- Keeps the open end of a sterile line closed until use; the user then pulls it out with two fingers.
- Datum: the socket's mouth, z = 0, inward.
- Socket: Ø9.85 mm to z = 2, Ø9.25 from 4.2 to 5.6, cone to Ø6.55 at 10.3, bottom at 15.1. The body round the mouth is 13.2 mm across its flats.
- Latch plate: z = 2.15 to 4.05. Its edge rests about 3.6 mm from the axis and must be pushed aside about 0.9 mm by the plug, then drop behind it.
- Seal: a bought O-ring, 4 x 1.5 mm.
- Pressure 0.14 bar; accidental pull 15 N while latched; about 7 N to withdraw.
- Stiff, slow-flowing plastics need 0.9 mm of wall here.
- Touches the liquid; gamma sterilised.
- 20,000 a year.

Polycarbonate holds the close steps of the nose and withstands gamma. The plug is injection moulded between two halves, and a slide cores it from the grip to even out the walls, 1.05 mm at the thinnest.

The steps are 9.6, 9.0 and 6.3 mm, each 0.125 mm a side under the socket. A cone rises 1.35 mm in 5.2 mm, about 14.5°, and eases the latch aside. Behind the 9.0 mm shoulder a 6.9 mm notch with a square flank lets it drop in and lock.

The O-ring sits at z = 12 in a groove 4.1 mm in diameter and 2.1 mm wide. That gives 18% squeeze and 69% fill. Its outside almost touches the resting latch's edge, so it may brush past; this needs a trial.

A 15 mm collar stops on the mouth while the tip is still 0.3 mm off the bottom. The grip is waisted from 14 to 10.6 mm, so fingers don't slip off as they pull.

The part in CadQuery (millimetres):

```python
"""Plug."""

import cadquery as cq

LAND_D = 9.6
LAND_L = 1.5
SHOULDER_D = 9
NOSE_D = 6.3
SEAL_Z = 10.3
NOTCH_D, NOTCH_END, RAMP_Z, TIP_D, TIP_L, NOSE_L = 6.9, 4.6, 5.1, 4.8, 1.2, 14.8
ORING_Z = 12
GROOVE_D = 4.1
GROOVE_W = 2.1
COLLAR_D, COLLAR_T, GRIP_L, GRIP_WAIST, GRIP_END, PLUG_WALL, THIN_WALL = 15, 1.6, 15, 10.6, 14, 1.5, 1.05
BLEND = 0.5


def turned(*points):
    """A solid of revolution about Z from its (radius, height) outline; a third number rounds that corner."""
    corners = [p[:2] for p in points]
    outline = cq.Sketch().polygon(corners + corners[:1])
    for r, z, radius in (p for p in points if len(p) == 3):
        outline = outline.reset().vertices(cq.selectors.NearestToPointSelector((r, z, 0))).fillet(radius)
    return cq.Workplane("XZ").placeSketch(outline.reset()).revolve(360, (0, 0, 0), (0, 1, 0))


def plug_hollow():
    floor, nose, notch, grip = NOSE_L - PLUG_WALL, GROOVE_D / 2 - THIN_WALL, NOTCH_D / 2 - THIN_WALL - 0.1, GRIP_WAIST / 2 - PLUG_WALL
    return turned((0, floor), (nose - 0.05, floor, BLEND), (nose, SEAL_Z, 1), (notch, RAMP_Z + 2, 1), (notch + 0.1, 1, 1), (grip - 0.2, -1.5, 1), (grip + 0.1, 5 - GRIP_L, 5),
                  (GRIP_END / 2 - PLUG_WALL, -GRIP_L), (0, -GRIP_L))


land, notch, shoulder, nose = LAND_D / 2, NOTCH_D / 2, SHOULDER_D / 2, NOSE_D / 2
root, flare = (GRIP_WAIST / 2 + 0.6, -COLLAR_T), (GRIP_END / 2, 1 - GRIP_L)
groove_low, groove_high = ORING_Z - GROOVE_W / 2, ORING_Z + GROOVE_W / 2

plug = (
    cq.Workplane("XZ")
    .polyline([
        root, (COLLAR_D / 2, 0.1 - COLLAR_T), (COLLAR_D / 2, -0.1), (land, 0), (land, LAND_L - 0.3), (land - 0.3, LAND_L), (notch, LAND_L),
        (notch, NOTCH_END), (shoulder, NOTCH_END), (shoulder, RAMP_Z), (nose, SEAL_Z),
        (nose, groove_low), (GROOVE_D / 2, groove_low), (GROOVE_D / 2, groove_high), (nose, groove_high),
        (nose, NOSE_L - TIP_L), (TIP_D / 2, NOSE_L),
        (0, NOSE_L), (0, -GRIP_L), (GRIP_END / 2, -GRIP_L), flare,
    ])
    .threePointArc((GRIP_WAIST / 2, -GRIP_L / 2), root)
    .close()
    .revolve(360, (0, 0, 0), (0, 1, 0))
    .cut(plug_hollow())
)

result = plug
```
